This part anchors a classroom sensor glove on wrists of 160 to 190 mm girth; 150 a year are needed, for dry rooms, and it must open and close by hand. Measured round the wrist from the middle of its back and up from its lower edge, it carries a connector with a 23 × 13 mm flat pad at 1.5 mm toward the thumb and 25 mm up, and two 3.2 × 1.1 mm rubber bands, hooked in 11 mm up at 34.6 mm toward the little finger and 13.4 mm toward the thumb, each pulling upward with up to 10 N. A twisted pair of wires, 3.5 mm across, comes in on the thumb side at 42.9 mm round and 39 mm up, and goes out again at 33.4 mm round and 32 mm up.

A strip of 0.5 mm kraft card, 230 × 50 mm, is laser-cut and rolled into an oval. The 26 mm flat on its back gives the 23 mm pad a level seat.

One closure could not suit 160 and 190 mm wrists, so three pairs of U-cut tabs stand 17 mm apart and give 200, 183 and 166 mm inside. The chosen pair is raised 60 degrees and passes through two 6.35 mm holes in the outer flap. About 4.5 mm of each 6 mm tab is left outside, enough for a 3.2 mm rubber band round both.

Each link band sits in a 3.5 × 3 mm eye. A slit from the lower edge lets the band slide in, and it runs away from the pull, with 37.5 mm of card above. Bearing is 10 / (3.2 × 0.5) = 6.25 MPa, to be tested. The wire pair has two 6.35 mm holes with 5.4 mm of card between them.

The model, in CadQuery:

```python
"""Cuff. Places on it are lengths along the blank from the end of its outer flap, where the middle of the back lies at 119.6, and heights from its lower edge."""

import math
import cadquery as cq

CARD = 0.5  # kraft card
PUNCH_D = 6.35  # office punch
SLIT = 0.5  # a knife or scissor cut, opened so that the laser can run round it
LAP_GAP = 0.1  # between two plies of card
CUFF_H, CUFF_BLANK = 50, 230
CUFF_FLAT, CUFF_R = 26, 24  # the oval: two flats and two half circles
OUTER_FLAP = 31  # on the palm side
EYES_AT, EYE_Z, EYE_W, EYE_H = (85, 133), 11, 3.5, 3
THUMB_HOLES = ((153, 32), (162.5, 39))
CLOSING_AT, CLOSING_ZS = 12, (13, 37)
TAB_AT, TAB_PITCH, TAB_PAIRS = 214, 17, 3  # roots of the sizing tabs, which step down to girths of 200, 183 and 166 inside
TAB_ROOTS = [TAB_AT - pair * TAB_PITCH for pair in range(TAB_PAIRS)]
TAB_L, TAB_W, TAB_RISE, TAB_R = 6, 5.5, 60, 0.5  # as drawn, the widest setting's pair is raised

END_X = CUFF_FLAT / 2  # axes of the half circles
THUMB_R = CUFF_R - CARD  # inside the card
FINGER_Y = (CARD + LAP_GAP) / 2  # the little-finger side is wider, so that its flap laps over the other
FINGER_R = THUMB_R + FINGER_Y
INNER_FLAP = CUFF_BLANK - OUTER_FLAP - CUFF_FLAT - math.pi * (FINGER_R + THUMB_R + CARD)

CUFF_START = (OUTER_FLAP - END_X, CUFF_R + CARD + LAP_GAP)
# Outer flap, little-finger side, back of the wrist, thumb side and inner flap, along the middle of the card
CUFF_LINE = (
    cq.Workplane("XY")
    .moveTo(CUFF_START[0], CUFF_START[1] - CARD / 2)
    .hLine(-OUTER_FLAP)
    .threePointArc((-END_X - FINGER_R - CARD / 2, FINGER_Y), (-END_X, -CUFF_R + CARD / 2))
    .hLine(CUFF_FLAT)
    .threePointArc((END_X + THUMB_R + CARD / 2, 0), (END_X, CUFF_R - CARD / 2))
    .hLine(-INNER_FLAP)
    .wire()
    .val()
)


def on_cuff(length, z):
    """The plane of the card there: x along the blank, y up, z outward."""
    way = CUFF_LINE.tangentAt(length / CUFF_BLANK)
    origin = CUFF_LINE.positionAt(length / CUFF_BLANK) + cq.Vector(0, 0, z)
    return cq.Plane(origin, way, way.cross(cq.Vector(0, 0, 1)))


def punched(length, z, depth):
    return cq.Workplane(on_cuff(length, z)).circle(PUNCH_D / 2).extrude(depth / 2, both=True)


def tab_cut(root, z, hollow=False):
    """The U round a sizing tab; hollow takes the tab away too."""
    middle = on_cuff(root - TAB_L / 2, z)
    cut = (
        cq.Workplane(middle)
        .moveTo(-SLIT / 2, 0)
        .rect(TAB_L + SLIT, TAB_W + 2 * SLIT)
        .extrude(2 * CARD, both=True)
    )
    if not hollow:
        cut = cut.cut(cq.Workplane(middle).rect(TAB_L, TAB_W).extrude(2 * CARD, both=True))
    return cut


def eye_cut(length):
    """A rectangular eye for a link band, with its slit down to the cuff's lower edge."""
    return (
        cq.Workplane(on_cuff(length, EYE_Z))
        .rect(EYE_W, EYE_H)
        .extrude(CARD, both=True)
        .moveTo(0, -(EYE_Z + SLIT) / 2)
        .rect(SLIT, EYE_Z + SLIT)
        .extrude(CARD, both=True)
    )


def on_bend(r, angle):
    """A point on a tab's bend, from the bend's axis."""
    return r * math.sin(math.radians(angle)), -r * math.cos(math.radians(angle))


def raised_tab(z):
    foot = CUFF_LINE.positionAt(TAB_AT / CUFF_BLANK)
    straight = TAB_L - math.radians(TAB_RISE) * (TAB_R + CARD / 2)
    under = TAB_R + CARD
    return (
        cq.Workplane("XY", origin=(foot.x, foot.y + CARD / 2 + TAB_R, z))
        .moveTo(0, -under)
        .threePointArc(on_bend(under, TAB_RISE / 2), on_bend(under, TAB_RISE))
        .polarLine(straight, TAB_RISE)
        .polarLine(CARD, TAB_RISE + 90)
        .polarLine(straight, TAB_RISE + 180)
        .threePointArc(on_bend(TAB_R, TAB_RISE / 2), (0, -TAB_R))
        .close()
        .extrude(TAB_W / 2, both=True)
    )


# Back of the wrist, thumb side and inner flap
cuff = (
    cq.Workplane("XY")
    .moveTo(-END_X, -CUFF_R)
    .hLine(CUFF_FLAT)
    .threePointArc((END_X + CUFF_R, 0), (END_X, CUFF_R))
    .hLine(-INNER_FLAP)
    .vLine(-CARD)
    .hLine(INNER_FLAP)
    .threePointArc((END_X + THUMB_R, 0), (END_X, -THUMB_R))
    .hLine(-CUFF_FLAT)
    .close()
    .extrude(CUFF_H)
)
for z in CLOSING_ZS:
    for at in TAB_ROOTS:
        cuff = cuff.cut(tab_cut(at, z, hollow=at == TAB_AT))

# Outer flap and little-finger side
outer = (
    cq.Workplane("XY")
    .moveTo(*CUFF_START)
    .hLine(-OUTER_FLAP)
    .threePointArc((-END_X - FINGER_R - CARD, FINGER_Y), (-END_X, -CUFF_R))
    .vLine(CARD)
    .threePointArc((-END_X - FINGER_R, FINGER_Y), (-END_X, FINGER_Y + FINGER_R))
    .hLine(OUTER_FLAP)
    .close()
    .extrude(CUFF_H)
)
cuff = cuff.union(outer)

for z in CLOSING_ZS:
    cuff = cuff.cut(punched(CLOSING_AT, z, CARD + LAP_GAP))
for length, z in THUMB_HOLES:
    cuff = cuff.cut(punched(length, z, 4 * CARD))
for length in EYES_AT:
    cuff = cuff.cut(eye_cut(length))
for z in CLOSING_ZS:
    cuff = cuff.union(raised_tab(z))

result = cuff
```
